What keeps a robot car's caster from falling apart when it is lifted, or when its trailing wheel tips the swivel, is this fixed lower race, which takes up to 24 N down on one side. Heights run from the mounting plate's top: the plate's dished centre ends in a flat face at z −6.7 round a 4 mm kingpin, whose 7 mm head closes from below; eighteen 3 mm balls lie at radius 8.8 mm and z −10.14, under a turning crown with its underside at z −8.52 and a 13.6 mm hole. The wheel's top comes up to z −18.5, the fork's legs are 22.6 mm apart behind the swivel and its crown is 31.6 mm across inside, and 10,000 casters are made a year.

The cup has to reach up through the crown's hole to the plate and still carry balls outside that hole, so its section is a raised seat with a gutter round it. That draws in one piece from 1.2 mm DC01 steel, which is then case hardened for the balls and zinc plated.

The seat is flat out to 3.9 mm radius at z −6.7, where the kingpin clamps it to the plate through a 4.1 mm hole. From there a 60° wall drops through the crown, about 0.7 mm clear of the hole's edge. The gutter has a 1.52 mm radius under the 3 mm balls, and its outer wall ends 0.5 mm above their centres, so they cannot roll out.

From gutter to crown is 3.14 mm. The small excess over the balls keeps pressed races from binding once the kingpin is set. The cup is 23 mm across and ends at z −12.9, well above the wheel.

CAD program (CadQuery, mm):

```python
"""Retaining cup."""

import math
import cadquery as cq

FORK_T = 1.2
BALL_D = 3
RACE_R = 8.8
UPPER_BALL_Z = -5.8
BALL_PLAY = 0.02
SWIVEL_PLAY = 0.1  # over the lower balls, so that pressed races don't bind once the kingpin is set
LOWER_BALL_Z = UPPER_BALL_Z - BALL_D - FORK_T - 2 * BALL_PLAY - SWIVEL_PLAY
GROOVE_R = BALL_D / 2 + BALL_PLAY
DISH_Z = -6.7
CUP_ANGLE = 60
CUP_RIM = 0.5
CUP_R = 2
KINGPIN_HOLE_D = 4.1


def tan(angle):
    return math.tan(math.radians(angle))


def on_arc(center, radius, angle):
    """The point (r, z) at an angle on a circle in the section."""
    a = math.radians(angle)
    return center[0] + radius * math.cos(a), center[1] + radius * math.sin(a)


floor = LOWER_BALL_Z - GROOVE_R
inner, outer = RACE_R - GROOVE_R * tan(CUP_ANGLE / 2), RACE_R + GROOVE_R
rim_z = LOWER_BALL_Z + CUP_RIM

# Centres of the bend under the seat and of the lower balls' groove
bend = (inner - (DISH_Z - floor) / tan(CUP_ANGLE) - CUP_R * tan(CUP_ANGLE / 2), DISH_Z - CUP_R)
groove = (RACE_R, LOWER_BALL_Z)
bend_end, bend_mid = 90 - CUP_ANGLE, 90 - CUP_ANGLE / 2
groove_start = 270 - CUP_ANGLE
groove_mid = (groove_start + 360) / 2
under_bend_r, under_groove_r = CUP_R - FORK_T, GROOVE_R + FORK_T

result = (
    cq.Workplane("XZ")
    # Top face: the seat under the plate, then the lower balls' groove and its rim
    .moveTo(KINGPIN_HOLE_D / 2, DISH_Z)
    .lineTo(bend[0], DISH_Z)
    .threePointArc(on_arc(bend, CUP_R, bend_mid), on_arc(bend, CUP_R, bend_end))
    .lineTo(*on_arc(groove, GROOVE_R, groove_start))
    .threePointArc(on_arc(groove, GROOVE_R, groove_mid), (outer, LOWER_BALL_Z))
    .lineTo(outer, rim_z)
    # Underside, back to the kingpin hole
    .lineTo(outer + FORK_T, rim_z)
    .lineTo(outer + FORK_T, LOWER_BALL_Z)
    .threePointArc(on_arc(groove, under_groove_r, groove_mid), on_arc(groove, under_groove_r, groove_start))
    .lineTo(*on_arc(bend, under_bend_r, bend_end))
    .threePointArc(on_arc(bend, under_bend_r, bend_mid), (bend[0], DISH_Z - FORK_T))
    .lineTo(KINGPIN_HOLE_D / 2, DISH_Z - FORK_T)
    .close()
    .revolve(360, (0, 0, 0), (0, 1, 0))
)
```
